Background: a submersible is hoisted by an arch that stands on two side rails. Sloping struts, one ahead of and one behind each post, stop the arch from tipping.

Take as datum the point where the post's centreline meets the rail's flat top.
- The strut's centreline starts on the rail 545 mm from the datum. It ends on the post's flat face, 75 mm from the post's centreline and 647 mm up.
- The rail is 80 mm wide and so is the post face.
- Force along the strut: 18 kN either way, at 2 g.
- The forward struts also steady an acrylic sphere through a rubber pad 256 mm up the strut. Allow 4 kN sideways there.
- The sphere's skin passes 71 mm from the centreline and must not touch metal.
- The strut is submerged and must not trap air or water.
- 16 are needed a year.

The strut carries thrust, pull and a side load from any direction round its corner, so a square tube suits it better than a flat or an angle. I use 50 × 50 × 5 mm box in 316. The 18 kN gives about 22 MPa and the pad's bending across the corner about 80 MPa, some 100 MPa together, well under yield. The rounded corner reaches 31 mm from the centreline, which leaves about 40 mm to the sphere. It also sits inside the 80 mm faces with room for a weld all round.

Both ends are mitred on the saw: the strut leans 36 degrees from upright, so one cut lies flat on the rail and the other flat on the post. The centreline is 800 mm long.

A 12 mm hole through two opposite walls near each end lets most of the water in and air out, but not all: the holes alone would leave air in the top 92 mm of the strut, and 34 mm of water in its foot. So each cut end has a half-round notch of 6 mm radius in the middle of the upper wall, which the weld leaves open. The notch runs along the face of the rail or post, not square through the wall: at the top the mitre slants 6.9 mm through the wall's thickness, and a square notch would stop about 1 mm short of the inside. All four struts are the same piece, turned to suit, though only the forward two carry pads.

The part in FreeCAD (millimetres):

```python
"""Arch brace. The origin is where its centreline meets the rail, 545 mm from the brief's datum; z runs up the strut, x up and away from the post."""

import math
import FreeCAD as App
import Part
from FreeCAD import Vector

BOX = 80
FLOOD_HOLE = 12
ARCH = 150
BRACE, BRACE_WALL, BRACE_SPREAD, BRACE_LEAN = 50, 5, 545, 36


def polar(r, angle, z=0):
    return Vector(r * math.cos(math.radians(angle)), r * math.sin(math.radians(angle)), z)


def oblong(width, height, r, z, length):
    bar = Part.makeBox(width, height, length, Vector(-width / 2, -height / 2, z))
    return bar.makeFillet(r, [e for e in bar.Edges if e.BoundBox.ZLength > length / 2])


def through(spots, d):
    return [Part.makeCylinder(d / 2, 2 * BRACE, Vector(x, -BRACE, z), Vector(0, 1, 0)) for x, z in spots]


def box_section(width, height, wall, z, length):
    return oblong(width, height, 2 * wall, z, length).cut(oblong(width - 2 * wall, height - 2 * wall, wall, z, length))


def brace_length():
    return (BRACE_SPREAD - ARCH / 2) / polar(1, BRACE_LEAN).y


lean = polar(1, BRACE_LEAN)
brace = box_section(BRACE, BRACE, BRACE_WALL, -BRACE, brace_length() + 2 * BRACE)

# side view between the mitres on the rail and the post
rail_rise = BRACE * lean.y / lean.x
post_rise = BRACE * lean.x / lean.y
side = Part.makePolygon([
    Vector(-BRACE, -BRACE, rail_rise),
    Vector(BRACE, -BRACE, -rail_rise),
    Vector(BRACE, -BRACE, brace_length() + post_rise),
    Vector(-BRACE, -BRACE, brace_length() - post_rise),
    Vector(-BRACE, -BRACE, rail_rise),
])
brace = brace.common(Part.Face(side).extrude(Vector(0, 2 * BRACE, 0)))

holes = through([(0, BRACE), (0, round(brace_length()) - BOX)], FLOOD_HOLE)
for z, way in ((0, Vector(lean.x, 0, -lean.y)), (brace_length(), Vector(lean.y, 0, lean.x))):  # notches in the upper wall: along the rail to drain, up the post to vent
    holes.append(Part.makeCylinder(FLOOD_HOLE / 2, BRACE, Vector(0, 0, z), way))
for hole in holes:
    brace = brace.cut(hole)

result = brace
Part.show(result)
```
